- Closes the dry capsule of a pool vacuum at 3 m depth and carries its charging contacts.
- Datum: the capsule's end face; s points rearward, y to the left, and radii are from the axis.
- Capsule: 38.3 mm bore radius, with a counterbore of 40.2 mm radius and 3.2 mm depth for a 76 x 2.5 O-ring. Four ears with pilot holes stand at 48.5 mm radius, at 45° to y.
- Inside: an equipment tray 2 mm thick ends 8 mm in front of the datum at its sides, at y = 10 to 12 and up to 35.7 mm above and below the axis; its rear needs support.
- Contacts: two M3 studs at y = ±6, with 9 mm hexagon heads 1.5 mm high and 3 x 1.5 O-rings. Inside, each holds a solder tag 3.2 mm wide, which points up.
- Charger: two arms, 11.2 mm wide, hook on at s = 16, at about 30 mm radius left and right. It must fit one way round only.
- The housing leaves an opening of 41 mm radius at s = 10.
- Sun, chlorine; 40,000 a year.

Water at 3 m presses the cap on with π × 40.2² × 0.029 = 150 N, so its four screws only have to hold it at the surface. It is moulded in ASA because its back lies in the sun.

A 7 mm spigot of 38.2 mm radius enters the bore and squeezes the O-ring to 2 mm, a fifth. A 2.5 mm flange with four lugs meets the ears. Behind it the cap tapers to a face at s = 25, well inside the opening.

The face is 2.6 mm thick. Each stud's head sits in a hexagon pocket, so it can't turn as its nut is tightened. A seat 1.17 mm deep squeezes its O-ring by 22%, and a boss inside backs it.

Two notches take the charger's arms, with cheeks on both sides against sliding off. A 3.6 mm post at y = -15 keys the charger one way round. Inside, two forks hold the tray's rear edge. Only the notches need slides.

The model, in CadQuery:

```python
"""Rear cap. x runs forward, and the brief's datum lies at x = -132, so s = -132 - x."""

import math
import cadquery as cq

CLEAR_D = 3.2
BOSS_D = 6.4
CAPSULE_WALL = 3
CAPSULE_REAR_X = -132
CAPSULE_R = (40, 41.2)
EAR_R = 48.5
CAP_FLANGE_R = 43.3
CAP_FLANGE_T = 2.5
CAP_SPIGOT_L = 7
CAP_FACE_X, CAP_WALL = -157, 2.6
CAP_PROFILE = [(-134.5, 38), (-142, 35), (-154, 26), (CAP_FACE_X, 18)]
CONTACT_Y = 6
CONTACT_AF = 9
CONTACT_GLAND = 1.17
CONTACT_POCKET, CONTACT_BOSS = 1.1, 1.5  # a hexagon pocket holds each head, and a boss inside backs its seal
NOTCH_X, NOTCH_HALF, CHEEK_T = -148, 6.2, 1.8
KEY_Y, KEY_D, KEY_L = -15, 3.6, 4.6  # this post lets the charging base on one way round only
TRAY_Y = 10
TRAY_T = 2
ARM_HALF = 5.6
X, Y, Z = cq.Vector(1, 0, 0), cq.Vector(0, 1, 0), cq.Vector(0, 0, 1)


def tan(degrees):
    return math.tan(math.radians(degrees))


def between(x, x0, x1, v0, v1):
    return v0 + (v1 - v0) * (x - x0) / (x1 - x0)


def peg(at, way, d, length, draft=0.0):
    """A round pin or hole from a point; it narrows along its way by the draft."""
    at = cq.Vector(*at)
    if draft:
        return cq.Workplane(obj=cq.Solid.makeCone(d / 2, d / 2 - length * tan(draft), length, at, way))
    return cq.Workplane(obj=cq.Solid.makeCylinder(d / 2, length, at, way))


def fin(at, way, along, length, t, height, draft=0.8):
    """A rib or block on a rectangle about a point; it narrows along its way by the draft."""
    less = 2 * height * tan(draft)
    return (
        cq.Workplane(cq.Plane(at, along, way))
        .rect(length, t)
        .workplane(offset=height)
        .rect(length - less, t - less)
        .loft(ruled=True)
    )


def slab(z, corners, depth):
    return cq.Workplane("XY", origin=(0, 0, z)).polyline(corners).close().extrude(depth)


def spun(profile):
    """A solid of revolution from (along, radius) corners."""
    return cq.Workplane("XZ").polyline([(a, -r) for a, r in profile]).close().revolve(360, (0, 0, 0), (1, 0, 0))


def cap_notches():
    """The charging base hooks into these."""
    (x0, r0), (x1, r1) = CAP_PROFILE[1:3]
    r = between(NOTCH_X, x0, x1, r0, r1) - 1.2
    notch = slab(-NOTCH_HALF, [(NOTCH_X, r), (NOTCH_X + 4.5, r + 3.3), (NOTCH_X + 4.5, 60), (NOTCH_X, 60)], 2 * NOTCH_HALF)
    return [notch.rotate((0, 0, 0), (1, 0, 0), a) for a in (0, 180)]


rear, bore, t = CAPSULE_REAR_X, CAPSULE_R[1] - CAPSULE_WALL, CAP_WALL
face = rear - CAP_FLANGE_T

# they hold the tray's rear edge
fork_limit = spun([(-142, 0), (-142, 33), (rear - 2, 37.2), (rear + CAP_SPIGOT_L, 37.2), (rear + 14, 36.9), (rear + 14, 0)])
forks = [
    fin((-142, y, side * 35), X, Z, 6, 2.4, 24, 0.7).intersect(fork_limit)
    for side in (-1, 1)
    for y in (TRAY_Y - 1.2, TRAY_Y + TRAY_T + 1.2)
]

cap = spun([
    (CAP_FACE_X, 0), *CAP_PROFILE[::-1], (face, CAP_FLANGE_R), (rear, CAP_FLANGE_R), (rear, bore),
    (rear + CAP_SPIGOT_L - 0.8, bore - 0.1), (rear + CAP_SPIGOT_L, bore - 0.6),
    (rear + CAP_SPIGOT_L, bore - 2.2), (rear - 0.8, bore - 2.4), (-141, 32.4), (-152, 24.2),
    (CAP_FACE_X + t, 17.5), (CAP_FACE_X + t, 0),
])
cap = (
    cap.edges("%CIRCLE")
    .filter(lambda e: abs(e.radius() - CAP_PROFILE[2][1]) < 0.01)
    .fillet(3)
)

flange = cq.Workplane("YZ", origin=(face, 0, 0))
cap = cap.union(
    flange.polarArray(EAR_R - 2.5, 45, 360, 4)
    .slot2D(5 + BOSS_D + 0.8, BOSS_D + 0.8)
    .extrude(CAP_FLANGE_T)
)
cap = cap.cut(
    cq.Workplane("YZ", origin=(face, 0, 0))
    .polarArray(EAR_R, 45, 360, 4)
    .circle(CLEAR_D / 2)
    .extrude(CAP_FLANGE_T)
)

for z in (-1, 1):  # cheeks keep the base's arms from sliding off sideways
    middle = z * (ARM_HALF + 0.2 + CHEEK_T / 2)
    cheek = slab(
        middle - 2,
        [(-138, 34.4), (face, 36.4), (face, 37.7), (-144, 36.4), (-156.4, 28), (-158.6, 21), (-156, 16.6), (-153, 24)],
        4,
    ).intersect(fin((face, 27, middle), -X, Y, 30, CHEEK_T + 0.3, 25, 0.55))
    cap = cap.union(cheek).union(cheek.mirror("XZ"))

for fork in forks:
    cap = cap.union(fork)
cap = cap.union(peg((CAP_FACE_X, KEY_Y, 0), -X, KEY_D, KEY_L, 3))
for notch in cap_notches():
    cap = cap.cut(notch)

cap = cap.union(
    cq.Workplane(cq.Plane((CAP_FACE_X, 0, 0), Z, -X))
    .slot2D(2 * CONTACT_Y + CONTACT_AF + 3.6, CONTACT_AF + 3.6, 90)
    .pushPoints([(0, -CONTACT_Y), (0, CONTACT_Y)])
    .polygon(6, (CONTACT_AF + 0.16) / math.cos(math.radians(30)))
    .extrude(CONTACT_POCKET)
)

for y in (-CONTACT_Y, CONTACT_Y):  # each contact's boss and hole, the seat of its O-ring, and two ribs that hold its tag
    cap = cap.union(peg((CAP_FACE_X + t, y, 0), X, 9, CONTACT_BOSS, 10))
    for side in (-1, 1):
        cap = cap.union(fin((CAP_FACE_X + t, y + side * 2.6, 7.4), X, Z, 3, 1.4, CONTACT_BOSS + 1.4))
    cap = cap.cut(peg((CAP_FACE_X, y, 0), X, 3.1, t + CONTACT_BOSS))
    cap = cap.cut(peg((CAP_FACE_X, y, 0), X, 6.6, CONTACT_GLAND))

result = cap
```
